Inside a fermenter's control tower a flat splash guard separates the water parts below from the mains terminals above. A ledge on each side wall carries it and lets hoses and wires past.

- Guard: 0.6 kg, underside 170 mm above the bench. Its edge lies 20 mm from the wall's inner face.
- One M4 screw a side holds the guard, 27 mm from the wall and 147.5 mm behind the tower's front.
- Hoses and wires rise through rubber grommets for 10 mm holes, 12 mm across on top. On the left they are 30 and 95 mm behind the front, on the right 265 and 200 mm.
- The guard must slide out with every hose and wire in place.
- Free depth along the wall: from 1.5 to 297 mm behind the front.
- Water may spray up from below.
- 400 a year, preferably one shape for both sides.

Hoses and wires pass through the ledge, so that the guard needs no openings and can slide out. That sets the width of the shelf. The grommets' centres are 12.5 mm from the wall, so they end at 18.5 mm, 1.5 mm short of the guard's edge. The shelf is 34 mm wide and runs 14 mm under the guard, which leaves room for the screw's nut and, along the ledge's length, keeps spray from going straight up.

It is an angle of 1.5 mm 304, laser-cut and bent once. The 15 mm leg points down and is spot-welded to the wall.

The ledge is 285 mm long, from 5 to 290 mm behind the front. The guard's screw is then exactly at mid-length, and the two grommet holes fall in the right places when the piece is turned end for end. One shape therefore serves both walls. The screw's 5.4 mm hole takes a hardened press-in nut.

Alone, the ledge lets spray up past its ends: beside the guard a slot 20 mm wide stays open, 3.5 mm long in front and 7 mm behind. A longer ledge can't close both, since one that reached 297 mm would, turned round for the other wall, start 2 mm ahead of the tower's front. So a strip of 3 mm closed-cell rubber, 20 mm wide, is glued on top of each end, once the tower is welded and can't scorch it. The strips lap the shelf by 15 mm and reach to 1.5 and 297 mm behind the front, which makes the front ones 18.5 mm long and the rear ones 22 mm. They end 4 mm short of the grommets. Their edges just touch the guard, and are soft enough to let it slide past.

CAD program (FreeCAD, mm):

```python
"""Left ledge. x counts from the outside of the tower's left wall, 1.5 mm outside its inner face, y from the tower's front, z from the bench."""

import math

import FreeCAD as App
import Part
from FreeCAD import Vector

WIDTH = 215
SHEET = 1.5
BEND_R = 1.5
CLINCH_HOLE = {3: 4.2, 4: 5.4, 6: 8.7}
RETURN_HOLE = 10
GUARD_Z = 170
LEDGE_W, LEDGE_H, LEDGE_Y, LEDGE_SCREW = 34, 15, (5, 290), 27
LEDGE_HOLES = [(14, 30), (14, 95)]  # for hose and wires; the right ledge is the left one, turned round


def pair(at, dx=0, dy=0):
    return [(at[0] - dx / 2, at[1] - dy / 2), (at[0] + dx / 2, at[1] + dy / 2)]


def pierce(shape, z, places, d):
    """Upright holes through the level sheet whose top is at height z."""
    holes = [Part.makeCylinder(d / 2, 4.4 * SHEET, Vector(x, y, z - 2.2 * SHEET)) for x, y in places]
    return shape.cut(holes)


def folded(line, length):
    """Sheet whose outside follows the line, with the metal on its right."""
    start, corner, end = line
    u = (corner - start).normalize()
    v = (end - corner).normalize()
    centre = corner + (v - u) * (BEND_R + SHEET)

    def bend(r):
        return centre - v * r, centre + (u - v) * (r / math.sqrt(2)), centre + u * r

    outer = bend(BEND_R + SHEET)
    inner = bend(BEND_R)
    end_in = end - u * SHEET
    start_in = start + v * SHEET
    profile = Part.Wire([
        Part.LineSegment(start, outer[0]).toShape(),
        Part.Arc(*outer).toShape(),
        Part.LineSegment(outer[2], end).toShape(),
        Part.LineSegment(end, end_in).toShape(),
        Part.LineSegment(end_in, inner[2]).toShape(),
        Part.Arc(inner[2], inner[1], inner[0]).toShape(),
        Part.LineSegment(inner[0], start_in).toShape(),
        Part.LineSegment(start_in, start).toShape(),
    ])
    return Part.Face(profile).extrude(Vector(0, length, 0))


GUARD_FIXINGS = pair((WIDTH / 2, sum(LEDGE_Y) / 2), WIDTH - 2 * (SHEET + LEDGE_SCREW))
LEDGE_LINE = [
    Vector(SHEET, LEDGE_Y[0], GUARD_Z - LEDGE_H),
    Vector(SHEET, LEDGE_Y[0], GUARD_Z),
    Vector(SHEET + LEDGE_W, LEDGE_Y[0], GUARD_Z),
]

ledge = folded(LEDGE_LINE, LEDGE_Y[1] - LEDGE_Y[0])
ledge = pierce(ledge, GUARD_Z, LEDGE_HOLES, RETURN_HOLE)
ledge = pierce(ledge, GUARD_Z, GUARD_FIXINGS[:1], CLINCH_HOLE[4])

result = ledge  # without the rubber strips, which are glued on its ends after welding
Part.show(result)
```
